The engine tray of a concrete placing machine hangs from one rail. Its outer end needs a tie to the axle beam beside it. We build 60 a year, one tie in each.

- Datum: the beam's vertical side face and its underside. The tie's centre line is level, 25 mm above the underside. The edge between the two faces is rounded to 8 mm.
- At that height the tray's side wall, 6 mm steel, is 111.4 mm from the beam. It leans 14° from vertical, closer to the beam at the top.
- The wall's free upright edge is 28 mm from the tie's centre line.
- A sheet cover stands 18 mm off the beam. Its slot for the tie is 52 mm wide and closes 50 mm above the beam's underside.
- Load: 900 N up or down at the wall, from half of a 60 kg tray at 3 g.
- Permanent joint at both ends, both in steel. Outdoors, washed daily.

Two steel faces 111 mm apart, one of them leaning, ask for a short strut that can be welded all round. I use 40 × 40 × 3 mm square tube in S355, sawn square at the beam and at 14° at the wall, so both ends lie flat for the weld, but for the tube's lowest 3 mm at the beam. These stand over the beam's rounded edge, with a gap of up to 0.6 mm that the weld fills. Over the tube's height the slanted end runs 10 mm longer at the bottom than at the top.

The cover's slot bounds the section. At 40 mm the tube has 6 mm free on each side and 5 mm above. Strength does not decide it: 900 N × 111 mm is 100 N m, and with a section modulus of about 4,700 mm³ that is 21 MPa at the beam. A saw cut is all the shaping it needs, and it is painted with the frame.

The part in build123d (millimetres):

```python
"""Brace. From the axle beam's side face at x = 0 to the tray's leaning wall, toward -x; z points up from the tube's centre line, 25 mm above the beam's underside."""

import math
from build123d import *

AXLE_X = 555
BEAM_W = 150
TUBE_WALL = 5
TUBE_R = 8
RAIL_RIGHT = AXLE_X - BEAM_W / 2
TRAY_Z = 326
TRAY_T = 6
TRAY_RIGHT = 300
FLARE = 14
BRACE = 40
BRACE_WALL = (3, 5)
BRACE_Z = 595
CUT = Mode.SUBTRACT


def sin(degrees):
    return math.sin(math.radians(degrees))


def cos(degrees):
    return math.cos(math.radians(degrees))


def tan(degrees):
    return math.tan(math.radians(degrees))


def outline(points, plane=Plane.XY):
    """A face through corners (x, y), or (x, y, radius) where they are rounded."""
    spots = [Vector(p[0], p[1]) for p in points]
    marks = []
    for k, (point, spot) in enumerate(zip(points, spots)):
        if len(point) < 3 or not point[2]:
            marks.append((spot, None, spot))
            continue
        back, ahead = (spots[k - 1] - spot).normalized(), (spots[(k + 1) % len(spots)] - spot).normalized()
        half = back.get_angle(ahead) / 2
        reach = point[2] / tan(half)
        marks.append((spot + back * reach, spot + (back + ahead).normalized() * (point[2] / sin(half) - point[2]), spot + ahead * reach))
    edges = []
    for (start, middle, end), following in zip(marks, marks[1:] + marks[:1]):
        if middle is not None:
            edges.append(Edge.make_three_point_arc(start, middle, end))
        if (following[0] - end).length > 1e-5:
            edges.append(Edge.make_line(end, following[0]))
    face = Face(Wire(edges))
    return plane * (face if face.normal_at().Z > 0 else -face)


def rounded(x0, x1, y0, y1, radius, plane=Plane.XY):
    return outline([(x0, y0, radius), (x1, y0, radius), (x1, y1, radius), (x0, y1, radius)], plane)


def box_tube(wide, high, long, plane, wall=TUBE_WALL, radius=TUBE_R):
    """A length of rectangular hollow section, centred on the plane."""
    with BuildPart() as tube:
        extrude(rounded(-wide / 2, wide / 2, -high / 2, high / 2, radius, plane), long / 2, both=True)
        extrude(rounded(wall - wide / 2, wide / 2 - wall, wall - high / 2, high / 2 - wall, radius - wall, plane), long / 2, both=True, mode=CUT)
    return tube.part


BRACE_L = RAIL_RIGHT - TRAY_RIGHT - (BRACE_Z - TRAY_Z + TRAY_T) * tan(FLARE)

with BuildPart() as brace:
    add(box_tube(BRACE, BRACE, 2 * BRACE_L, Plane.YZ.offset(-BRACE_L), *BRACE_WALL))
    split(bisect_by=Plane((-BRACE_L, 0, 0), z_dir=(cos(FLARE), 0, -sin(FLARE))), keep=Keep.TOP)

result = brace.part
```
